A support is needed between the side beam and the bearing housing of a top roller, which holds up the returning run of a rubber track.

Take the roller's axis as datum. The beam's top face lies 48 mm below it and is 60 mm wide, with 8 mm corner radii. The housing is a steel cylinder of 50 mm diameter and 96 mm length, lying across the beam and centred on it. Roller discs of 96 mm diameter turn at both ends, from 42 mm either side of the beam's middle. The track's guide horns pass 27 mm above the axis.

The steady load is small, about 0.2 kN downward, but the track also knocks the roller sideways. It works in mud. Make 800 a year.

With only 0.2 kN to carry, stiffness against side knocks and an easy welding position matter more than strength. I use one upright S355 plate, laser-cut, with its long foot along the beam.

The foot is 96 mm long and the plate 20 mm thick, so it stands on the flat of the beam's top without gussets. The horns knock the discs near their rims, up to 48 mm above the axis and so 96 mm above the foot. A sideways knock of 1 kN there gives 96 N m at the foot, only about 15 MPa.

The top is a cradle of 25 mm radius that locates the housing at the right height while it is welded. The plate stops 12 mm below the axis. The cradle still holds about 120 degrees of the housing, and nothing rises beside it where the horns pass. From the foot the sides slope in to 64 mm at the shoulders. All of it is one flat outline, with no machining afterwards.

CAD program (CadQuery, mm):

```python
"""Roller post."""

import cadquery as cq

END_Z, END_R = 247, 140  # idler and sprocket axes; the radius on which the track lies
BEAM_H = 80
BEAM_Z = 255
BEAM_TOP = BEAM_Z + BEAM_H / 2
THICK_PLATE = 20
ROLLER_R = 48
ROLLER_HOUSING_D = 50
ROLLER_Z = END_Z + END_R - ROLLER_R + 4  # they lift the top run a little


foot, shoulder = BEAM_TOP - ROLLER_Z, -12
housing = cq.Workplane("XY").circle(ROLLER_HOUSING_D / 2).extrude(THICK_PLATE)
post = (
    cq.Workplane("XY")
    .polyline([(-48, foot), (48, foot), (48, foot + 6), (32, shoulder), (-32, shoulder), (-48, foot + 6)])
    .close()
    .extrude(THICK_PLATE)
    .cut(housing)
)

result = post
```
